Spilled sample can run down behind the removable dock of our particle counter, where a connector carries 24 V. Design the seal that keeps it off the contacts.

It belongs on the upright wall round the socket; take the socket's centre as datum. The dock's plug and a catch magnet come through an opening in the dock's back that spans from 20.5 mm left of centre to 37.5 mm right of it, as you face the wall, and up to 15 mm above centre. When home, the dock's back stands 3.6 mm from the wall at 8 mm below centre, and 4.1 mm at 21 mm above. The wall ends 23.5 mm above centre. The wet floor of the bay lies 18.5 mm below it.

The magnet must still close the dock, so the seal may push back with 10 N at most. Volume: 400 a year.

Liquid comes from above and must never be trapped, so this is a hood and not a closed ring. It has a roof and two sides, and is open below.

The gap varies by about 0.5 mm because the dock's back leans. Only something soft follows that, so I cut it from 6 mm self-adhesive EPDM foam. It is squeezed by roughly 30% at the top and nearly 40% at the foot. The push is estimated at 7 N over some 680 mm², to be tested. That is 10 kPa, so the foam must be an extra-soft, semi-closed-cell grade that takes no more than 14 kPa at 40% squeeze. Open cells would soak up the spill. Common closed-cell EPDM takes some 35 kPa at only 25%, and would push back with about 24 N even there, and harder at our 30 to 40%.

The inside matches the dock's opening, 58 mm wide and 23 mm high, so plug and magnet pass freely. The web is 6 mm wide, as wide as the foam is thick. The two upper outer corners are rounded to 6 mm and shed water. The feet end 10.5 mm above the bay's floor, so the foam does not stand in a spill. Laser cutting needs no die.

The model, in build123d:

```python
"""Socket gasket. The origin is the socket's centre on the wall; facing the wall, x runs to the right, y up and z toward you. TRAY_TOP, DSUB_Z and GASKET_FOOT are heights above the table. It is open below, so that nothing can stand in it."""

from build123d import *

TRAY_TOP = 65
DSUB_Z = 50
CATCH_X = 28
PLUG_WALL, PLUG_WAY_PLAY = (-19, CATCH_X + 8), 1.5  # both ends of the plate in the dock that carries plug and magnet, and the play beside each
GASKET_WEB, GASKET_T, GASKET_FOOT = 6, 6, 42  # a hood of soft foam over plug and catch, which the dock squeezes by a third with 7 N

way, high = PLUG_WALL[1] - PLUG_WALL[0] + 2 * PLUG_WAY_PLAY, TRAY_TOP - GASKET_FOOT
with BuildPart() as gasket:
    with BuildSketch() as hood:
        with Locations((sum(PLUG_WALL) / 2, GASKET_FOOT - DSUB_Z)):
            Rectangle(way + 2 * GASKET_WEB, high + GASKET_WEB, align=(Align.CENTER, Align.MIN))
            fillet(hood.vertices().group_by(Axis.Y)[-1], GASKET_WEB)
            Rectangle(way, high, align=(Align.CENTER, Align.MIN), mode=Mode.SUBTRACT)
    extrude(amount=GASKET_T)

result = gasket.part
```
